This shaft carries 382 N m from a spur gear to a bevel gear in a field machine's rear drive, at up to 152 rpm. Everything on it has a 40 mm bore, and all but the spacer is pressed on. Measured from the bevel end, the stack is: bevel gear 0 to 40 mm, ball bearing 40 to 58, loose spacer 58 to 80, spur gear hub 80 to 120, ball bearing 120 to 138. Case shoulders stop both bearings from moving away from the bevel end, which is the way the bevel gear thrusts. Both gears have keyways for 12 x 8 mm parallel keys.

The bevel gear overhangs its bearing: 9.2 kN acts on its teeth 6.5 mm from the shaft's end. The shaft runs in grease inside a closed case. We need 100 a year.

Every bore is 40 mm, and the press fits and the case hold the stack, so no step or shoulder is needed. A 138 mm length of hardened 40 mm shafting does the job, but it must be ordered ground to k6 (40.002 to 40.018 mm). Stock shafting is h6, up to 0.016 mm under size, and could leave the bearings loose. Only the ends are chamfered, by 0.5 mm, and two key seats are milled.

Bending is greatest under the first bearing. There the bevel gear's force has an arm of 49 - 6.5 = 42.5 mm, which gives 391 N m and 62 MPa in bending. Torsion adds 16 x 382,000 / (π x 40³) = 30 MPa.

Each seat takes a 36 mm key, nearly the full length of its hub, and ends before the bearing. It is 5 mm deep. The key's force is 382 / 0.020 = 19 kN, about 195 MPa on the 24 x 4.1 mm of straight wall. Both seats lie in line, so they are milled in one clamping.

The part in CadQuery (millimetres):

```python
"""Drop shaft, along Z from its bevel end at z = 35 to z = 173. The origin is where the axes of the two bevel gears cross."""

import cadquery as cq

EDGE = 0.5  # lead-in on every turned edge
DIAMETER = 40
KEY_WIDTH, KEY_DEPTH = 12, 5  # width and depth of the seat; to DIN 6885
AXLE_KEY = 36
GEAR_HUB = 40
PAD = 20
AXLE_HALF = 95
NARROW_HALF = GEAR_HUB / 2 + PAD
AXLE_END = 35
AXLE_KEY_Z = 56
DROP_GEAR_Z = AXLE_HALF + NARROW_HALF
SHAFT_END = DROP_GEAR_Z + 38

shaft = (
    cq.Workplane("XY", origin=(0, 0, AXLE_END))
    .circle(DIAMETER / 2)
    .extrude(SHAFT_END - AXLE_END)
    .edges("%CIRCLE")
    .chamfer(EDGE)
)

# The keyseats are all on the +X side.
keyseats = (
    cq.Workplane("YZ", origin=(DIAMETER / 2 - KEY_DEPTH, 0, 0))
    .pushPoints([(0, AXLE_KEY_Z), (0, DROP_GEAR_Z)])
    .slot2D(AXLE_KEY + 0.2, KEY_WIDTH, 90)
    .extrude(KEY_DEPTH + 0.5)
)

result = shaft.cut(keyseats)
```
